Five power devices, 30 W together, of which the rectifier gives 13.5, need cooling on a power supply's board. Air enters the unit at 40 °C, flows along x at 4.1 l/s, about 2.5 m/s past the parts, and leaves 15 K warmer. Keep the metal under 100 °C.

Millimetres: x from the part's centre, y back from the devices' seat, z from the board's top. M3 screws hold the devices at z 15.5: a rectifier 22 wide at x 22, and four 10.2 wide at x −2, −14, −26 and −38. Their tops reach z 19.3.

Three shouldered solder pins, with 3.06 knurled shanks, carry the part 4 above the board at y 10, x −40, 0 and 40. A 2.8 thermistor comes up from the board at y 10, x 6. The pins tie the part to the return of the mains side, so it is live in use.

Room: x ±46, y to 16, z to 32, and 7 in front of the seat above the devices. 200,000 a year.

The air runs along x, and so can the fins, which makes this an extrusion: aluminium 6063-T6, sawn to 88 mm. That length covers the row of devices and the three pins.

A 4 mm spine carries them and gives the M3 screws 4 mm of thread. Behind it are four fins, 1.5 mm thick and 11 mm long, with 4 mm gaps, wide enough for that depth to extrude. The screws come out midway between two fins. Two 6 mm eaves use the space above the devices.

The 4 mm foot has reamed 3 mm holes. The three pins press into theirs, and the thermistor slides into the fourth, close to the middle of the sink.

The section's outline is about 194 mm, so the surface is 0.017 m². In air at 55 °C the metal may be 45 K warmer, which asks for 30/(0.017 × 45) = 39 W/m²K. Handbook formulas for 2.5 m/s give less: about 34 between the fins and 20 on the outer faces, or 27 over all. The metal would then stand 30/(0.017 × 27) = 65 K above the air, at 120 °C, so the part as drawn misses the limit by some 20 K.

No sink in this room surely mends that. Handbooks give finned sinks 80 to 150 cm³K/W at 2.5 m/s, so the 45/30 = 1.5 K/W allowed here asks for 53 to 100 cm³, and the whole room has 49. Closer fins would heat the little air between them further, and turn more of it aside.

The choice is therefore the lead engineer's, and the part must not be made before it. The way proposed is to move the rectifier to a sink of its own. Until that is settled, the model follows the brief: it has the rectifier's screw hole at x 22 and lacks the second sink. To stay under 100 °C in the same air, that sink needs more than 13.5/(27 × 45) = 0.011 m², two thirds of this part's surface, and the board must be laid out anew to make room for it. The other four devices' 16.5 W then hold the metal 16.5/(0.017 × 27) = 36 K above the air, at 91 °C. Both sinks must be tested, with a probe insulated from the live metal.

The other way is a rectifier of MOSFETs on this sink, which may lose no more than 0.017 × 27 × 45 − 16.5 = 4 W. It saves the second sink but needs a new circuit, and the same test.

CAD program (OpenSCAD, mm):

```openscad
// Heat sink.

$fn = 96;

M3 = 3;
HEAT_X = -88;
HEAT_L = 88;
HEAT_H = 30;
HEAT_LIFT = 4;
SPINE = 4;
FIN_T = 1.5;
FIN_L = 11;
FINS = 4;
EAVE_L = 6;
FILLET = 0.5;
FOOT_Y = 10;
FOOT_HOLE = 3;
FEET_X = [-40, 0, 40];
PROBE_X = 6;
DEVICE_Z = 15.5;
BRIDGE_X = -66;
SWITCHES_X = [-90, -102, -114, -126];

FIN_PITCH = (HEAT_H - HEAT_LIFT - SPINE) / FINS;
DEVICE_SEATS = [for (x = concat([BRIDGE_X], SWITCHES_X)) [x - HEAT_X, DEVICE_Z]];
FOOT_SEATS = [for (x = concat(FEET_X, [PROBE_X])) [x, FOOT_Y]];

eps = 0.01;

module box(y0, z0, y1, z1) {
    translate([y0, z0]) square([y1 - y0, z1 - z0]);
}

// Rounds the inner corners, then the outer ones.
module fillet(r) {
    offset(r = r) offset(delta = -r)
        offset(r = -r) offset(delta = r)
            children();
}

// In y and z: a spine for the devices, a foot, fins behind and two eaves in front.
module heat_sink_profile() {
    fillet(FILLET) {
        box(0, HEAT_LIFT, SPINE, HEAT_H);
        box(0, HEAT_LIFT, SPINE + FIN_L, HEAT_LIFT + SPINE);
        for (k = [0 : FINS - 1]) {
            z = HEAT_H - k * FIN_PITCH;
            box(k < 2 ? -EAVE_L : 0, z - FIN_T, SPINE + FIN_L, z);
        }
    }
}

module sink() {
    difference() {
        rotate([90, 0, 90])
            linear_extrude(height = HEAT_L, center = true)
                heat_sink_profile();

        for (seat = DEVICE_SEATS)
            translate([seat[0], -eps, seat[1]])
                rotate([-90, 0, 0])
                    cylinder(d = M3, h = SPINE + 2 * eps);

        for (seat = FOOT_SEATS)
            translate([seat[0], seat[1], HEAT_LIFT - eps])
                cylinder(d = FOOT_HOLE, h = SPINE + 2 * eps);
    }
}

sink();
```
